Holds the flight controller and radio receiver inside a small racing quadcopter, above its battery.

- Datum: centre of the flight controller.
- Flight controller: on four M3 rubber dampers, 6 mm across, on a 30.5 mm square. They are screwed from below, with 5.7 mm heads.
- Receiver: 28 x 20 mm, taped down, its centre 30 mm behind the datum.
- Support: two 6 mm square bars underneath, running crosswise, centred 7 mm ahead of and 7 mm behind the datum. Each has M3 threads 8 mm either side of the middle.
- Side walls 36 mm apart, with windows beside the dampers, open from 2 mm below the shelf's underside upward.
- Everything on it weighs about 20 g and sees 28 g on landing.
- Needs insulation from the circuits. 3,000 a year.

The load is small: 20 g at 28 g is about 5.5 N, and the receiver's share of it sits only 23 mm behind the rear bar. A flat plate of 1.5 mm phenolic laminate is enough, and it insulates. I rout it with eight 3.2 mm holes, four for the dampers and four for the bars.

The width is 35.6 mm. That leaves 0.2 mm each side, so it fits between the walls and rests on its bars alone, with no tabs to fit. The dampers reach 18.25 mm from the middle and their screws' heads 18.1 mm, past the walls' faces at 18 mm, so both stand in the windows. The dampers therefore go on first, and the walls close on the shelf from the sides. It runs from 21 mm ahead of the datum to 41 mm behind, which just takes the receiver's rear edge at 40 mm. The receiver's front edge, at 20 mm, clears the rear dampers by nearly 2 mm. Underneath, the damper screws' heads pass the bars by 2.4 mm, so they can be driven with the bars in place. Corners are rounded to 2 mm.

CAD program (OpenSCAD, mm):

```openscad
// Shelf. The nose is towards -y, and z = 0 is the underside. The datum, the flight controller's centre, is at y = -12.

$fn = 96;

PLATE_T = 1.5;
BAY = 36; // between the side plates
M3_HOLE = 3.2;
STACK = 30.5; // standard board stack: four M3 on a 30.5 square
BAR_HOLE_X = 8;
SHELF_Y = [-33, 29];
SHELF_W = BAY - 0.4;
FC_Y = -12;
SHELF_BARS_Y = [FC_Y - 7, FC_Y + 7];
CORNER_R = 2;

module edge() {
    offset(r = CORNER_R)
        offset(delta = -CORNER_R)
            translate([-SHELF_W / 2, SHELF_Y[0]])
                square([SHELF_W, SHELF_Y[1] - SHELF_Y[0]]);
}

module m3_hole() {
    circle(d = M3_HOLE);
}

linear_extrude(PLATE_T)
    difference() {
        edge();
        for (sx = [-1, 1], sy = [-1, 1])
            translate([sx * STACK / 2, FC_Y + sy * STACK / 2])
                m3_hole();
        for (side = [1, -1], y = SHELF_BARS_Y)
            translate([side * BAR_HOLE_X, y])
                m3_hole();
    }
```
